This is what the guest taps on a desk bell. It fixes to the top of a 3 mm steel rod with an M3 x 0.5 thread, ending in a plain point 2.3 mm across and 2 mm long. Heights are from the top of the guide that the rod slides in, a neck 7.2 mm across with a 3.2 mm bore. At rest the rod's tip is 9.1 mm up. The button must then have exactly 3.5 mm to go before it lands on the neck, since that travel sets the ring.

It takes light taps, 50 N slaps and a 200 N lean, and must be comfortable under a fingertip. Keep it light, because only about 0.2 N lifts it and the 2 g rod back up, and keep its top within 20 mm of the neck. It's in plain view and handled indoors. Yearly need: 5,000.

The rod's tip and the travel settle the one critical size. The tip is 9.1 mm up and the hub's end must be 3.5 mm up, so the hole has a flat floor 5.6 mm deep for the tip to seat on. The thread stops at 4.8 mm, which leaves the tap room, and about 3.3 mm of it engages.

Turned brass C360 suits a small round part on show. The hub is 7.6 mm across and 5 mm long, and covers the neck. A central 200 N lean presses on about 28 mm² there, or 7 MPa.

On top sits a disc 19 mm across, enough for a fingertip, and only 1.5 mm thick to save weight. Together with the hub it leaves 0.9 mm of metal over the hole. The whole button weighs about 5 g, so with the rod there is 0.07 N to lift. Its edges are broken by 0.2 mm for the finger.

The part in OpenSCAD (millimetres):

```openscad
// Button. z = 0 is the end of the hub, which stops on the guide.

$fn = 96;

EDGE = 0.2;
ROD_D = 3;
ROD_PITCH = 0.5;
DISC_D = 19;
DISC_H = 1.5;
HUB_D = 7.6;
HUB_H = 5;
TAP_DEPTH = 4.8;
DRILL_DEPTH = 5.6;

eps = 0.01;

module disc() {
    r = DISC_D / 2;
    translate([0, 0, HUB_H])
        rotate_extrude()
            polygon([
                [0, 0],
                [r - EDGE, 0],
                [r, EDGE],
                [r, DISC_H - EDGE],
                [r - EDGE, DISC_H],
                [0, DISC_H]
            ]);
}

module hub() {
    r = HUB_D / 2;
    rotate_extrude()
        polygon([
            [0, 0],
            [r - EDGE, 0],
            [r, EDGE],
            [r, HUB_H + eps],
            [0, HUB_H + eps]
        ]);
}

module button() {
    difference() {
        union() {
            hub();
            disc();
        }
        translate([0, 0, -eps])
            cylinder(d = ROD_D, h = TAP_DEPTH + eps);
        translate([0, 0, -eps])
            cylinder(d = ROD_D - ROD_PITCH, h = DRILL_DEPTH + eps);
    }
}

button();
```
